A screw in the robot's gripper opens and shuts both jaws. What we're missing is the piece that rides on it and pushes the jaw linkage.

Datum: screw axis x, pointing back; z in the direction in which the jaws open; x = 0 at the linkage pins. The screw is Tr12 × 2. Two hardened 6 mm pins lie crosswise at z ±14 and swing with the links. Those links stand on either side, 21.6 mm apart, with 14 mm round eyes on the pins. Outside them are two fixed plates, inner faces 34 mm apart, which may be used to stop the piece from turning.

It travels 40 mm. At the forward end a fixed block stands at x −10.8; behind there is ample room. Peak push is 9.5 kN, shared by the pins, whose links then stand up to 34° off the axis. Grease, some dust. 20 a year.

Steel screw and hardened pins both slide in this piece, so I make it of phosphor bronze and need no bushes.

The body is 21.4 mm wide, just free between the links. It runs from x −7, which leaves 3.8 mm to the block in front, to x 14. That gives 21 mm of thread: about 360 mm² of flank, or 26 MPa at the peak. The pin holes, 6.07 mm, use the full width. With the links at 34°, each pin carries 4.75 / cos 34° = 5.7 kN, or 45 MPa.

A wing on each side reaches out to the fixed plates, 33.8 mm over both, with 0.1 mm of play a side, and keeps the piece midway between them. The wings are only 10 mm high, so they pass between the link eyes with 2 mm to spare. Being so low, they would stop the piece turning only after 1.2°; the pins and links, with about half a degree of play, do so first. At the peak, with a friction of 0.1, the screw turns it with 9.5 kN × 5.5 mm × tan(3.3° + 5.9°) = 8.5 N m. Half of that on each pin adds 6 × 4250 / (6 × 21.4²) = 9 MPa at the ends of its hole, so 54 MPa at most, which greased bronze bears at so slow a swing. It is milled from both sides; the screw thread follows from the end.

The part in OpenSCAD (millimetres):

```openscad
// Jaw nut.

$fn = 96;

PALM_Y = 17;
NUT_PIN_Z = 14;
NUT_T = 21.4;
CRANK_EYE = 6.07;

NUT_X0 = -7;
NUT_X1 = 14;
NUT_H = 42;
NUT_R = 5;
ARM_H = 10;
BORE = 12;
eps = 0.01;

// A rectangle from u0 to u1, v0 to v1, with its corners rounded to r.
module rect(u0, u1, v0, v1, r = 0) {
    offset(r = r)
        offset(delta = -r)
            translate([u0, v0])
                square([u1 - u0, v1 - v0]);
}

module jaw_nut() {
    difference() {
        union() {
            rotate([90, 0, 0])
                linear_extrude(height = NUT_T, center = true)
                    rect(NUT_X0, NUT_X1, -NUT_H / 2, NUT_H / 2, NUT_R);
            translate([NUT_X0, -(PALM_Y - 0.1), -ARM_H / 2])
                cube([NUT_X1 - NUT_X0, 2 * (PALM_Y - 0.1), ARM_H]);
        }

        translate([NUT_X0 - eps, 0, 0])
            rotate([0, 90, 0])
                cylinder(d = BORE, h = NUT_X1 - NUT_X0 + 2 * eps);

        for (z = [-NUT_PIN_Z, NUT_PIN_Z])
            translate([0, 0, z])
                rotate([90, 0, 0])
                    cylinder(d = CRANK_EYE, h = NUT_T + 2 * eps, center = true);
    }
}

jaw_nut();
```
